This gear is the last in a toy's drive and also one half of its overload clutch. It turns on a 3.5 mm steel shaft without being fixed to it.

All positions are from the shaft's middle, along the shaft. The driving gear has 10 teeth, module 0.5, 20°, profile shift +0.4, at 12.42 mm centres, and covers −1.7 to 6.3. Another gear on the shaft ends at −1.3. From the other side comes the clutch's sprung half: eight fingers on an outside radius of 7.25 and an inside radius of at least 5.8, with tips at 0.7. Each has a nose 1.6 mm long that stands out to radius 7.85, with both flanks at 50° to the circle. To slip, a finger bends in by 0.45 mm. That half also has a flat face at 7.0, around the shaft.

Motor stall gives 0.228 N·m. After slipping, the drive should catch again quickly. 100,000 a year, greased.

The 10-tooth driver at this distance calls for 40 teeth, with the opposite profile shift, −0.4. They run from −1.1 to 6.0, since the driver is long and this is the slowest, most heavily loaded mesh: 0.228 N·m at 10 mm is 23 N, spread over 7.1 mm.

The clutch fits inside the teeth, so it adds no length. A cup of radius 7.4 holds 16 notches, twice as many as there are fingers, and a slipped drive catches again within 22.5°. The notches are 0.08 mm deeper than the noses and slightly wider, so the fingers rest unstressed. About 1.2 mm of wall remains between notch and tooth root. A cone at the mouth leads the noses in.

The hub runs on to 6.9, beyond the teeth. Its 8 mm of length keeps the gear from wobbling on the shaft, and it leaves 0.1 mm to the clutch's face.

Acetal, injection moulded, forms teeth and notches in one piece and slides well in grease.

The part in build123d (millimetres):

```python
"""Output gear."""

from functools import cache
from math import acos, cos, degrees, pi, radians, sin, tan
from build123d import *

DRAFT = 0.6
MODULE, PRESSURE, SHIFT = 0.5, 20, 0.4
STAGES = [(9, 43), (12, 38), (10, 40)]
LARGE_TOOTH = (1.15, 1.35, 0.11)
TO_THIRD = 56
RUN_PLAY = 0.1
BORE_PLAY = 0.08
SHAFT_D = 3.5
COLLAR_X = 7
CLUTCH_R, CLUTCH_X, CLUTCH_HUB_R = 7.4, 0.4, 3.2
CLUTCH_NOTCHES = 16
CLUTCH_BITE = 0.45
CLUTCH_FLANK = 50
OUTPUT_X = (-1.1, 6)


def polar(r, angle):
    return (r * cos(radians(angle)), r * sin(radians(angle)))


def taper(length, angle=DRAFT):
    return length * tan(radians(angle))


def drafted(outline, plane, start, end, angle):
    """An outline drawn out from start to end along the plane's normal; it shrinks by the draft angle on the way."""
    with BuildPart() as prism:
        for solid in extrude(outline, abs(end - start), dir=(0, 0, 1), mode=Mode.PRIVATE).solids():
            add(solid.draft(solid.faces().filter_by(Axis.Z, reverse=True), Plane.XY, angle) if angle else solid)
        if end < start:
            mirror(about=Plane.XY, mode=Mode.REPLACE)
    return plane.offset(start) * prism.part


def along_x(outline, start, end, angle=DRAFT):
    return drafted(outline, Plane.YZ, start, end, angle)


def disc(r, *centres):
    with BuildSketch() as outline:
        with Locations(*(centres or [(0, 0)])):
            Circle(r)
    return outline.sketch


def figure(*corners, r=0):
    with BuildSketch() as outline:
        Polygon(*corners, align=None)
        if r:
            fillet(outline.vertices(), r)
    return outline.sketch


def gear_outline(teeth, shift, first, addendum, dedendum, thinner=0):
    """Involute teeth; first is the angle of one tooth."""
    pitch, alpha = MODULE * teeth / 2, radians(PRESSURE)
    base, tip, root = pitch * cos(alpha), pitch + MODULE * (addendum + shift), pitch - MODULE * (dedendum - shift)
    low = max(base, root)

    def flank(r, centre, way):
        roll = acos(base / max(r, base))
        return polar(r, centre + way * degrees((pi / 2 + 2 * shift * tan(alpha) - thinner / MODULE) / teeth + tan(alpha) - alpha - tan(roll) + roll))

    with BuildSketch() as outline:
        with BuildLine():
            for k in range(teeth):
                centre = first + 360 * k / teeth
                for way in (-1, 1):
                    ThreePointArc(*[flank(r, centre, way) for r in (low, (low + tip) / 2, tip)])
                    if root < base:
                        Line(flank(root, centre, way), flank(base, centre, way))
                Line(flank(tip, centre, -1), flank(tip, centre, 1))
                Line(flank(root, centre, 1), flank(root, centre + 360 / teeth, -1))
        make_face()
    return outline.sketch


def large_gear(teeth, toward, start, end):
    """A driven wheel, with a gap toward its pinion."""
    return along_x(gear_outline(teeth, -SHIFT, toward + 180 / teeth, *LARGE_TOOTH), start, end, 0)


def clutch_noses(count, play=0, deeper=0):
    """Wedges with the same flank on both sides, which stand out through the clutch's circle."""
    root, tip = CLUTCH_R - 0.6, CLUTCH_R + CLUTCH_BITE + deeper
    wide, narrow = (0.25 + play + taper(CLUTCH_R + CLUTCH_BITE - r, 90 - CLUTCH_FLANK) for r in (root, tip))
    with BuildSketch() as noses:
        with PolarLocations(0, count):
            add(figure((root, -wide), (tip, -narrow), (tip, narrow), (root, wide)))
    return noses.sketch


@cache
def make_output_gear():
    """A toothed cup with the notches of the overload clutch inside, on a hub that is longer than its teeth."""
    start, end = OUTPUT_X
    with BuildPart() as gear:
        add(large_gear(STAGES[2][1], TO_THIRD, start, end))
        add(along_x(disc(CLUTCH_R) + clutch_noses(CLUTCH_NOTCHES, 0.03, 0.08), CLUTCH_X, end, 0), mode=Mode.SUBTRACT)
        add(along_x(disc(CLUTCH_R + CLUTCH_BITE + 0.15), end, end - 1.2, 30), mode=Mode.SUBTRACT)  # leads the noses in
        add(along_x(disc(CLUTCH_HUB_R), CLUTCH_X, COLLAR_X - RUN_PLAY))
        add(along_x(disc((SHAFT_D + BORE_PLAY) / 2), start, COLLAR_X, 0), mode=Mode.SUBTRACT)
    return gear.part


result = make_output_gear()
```
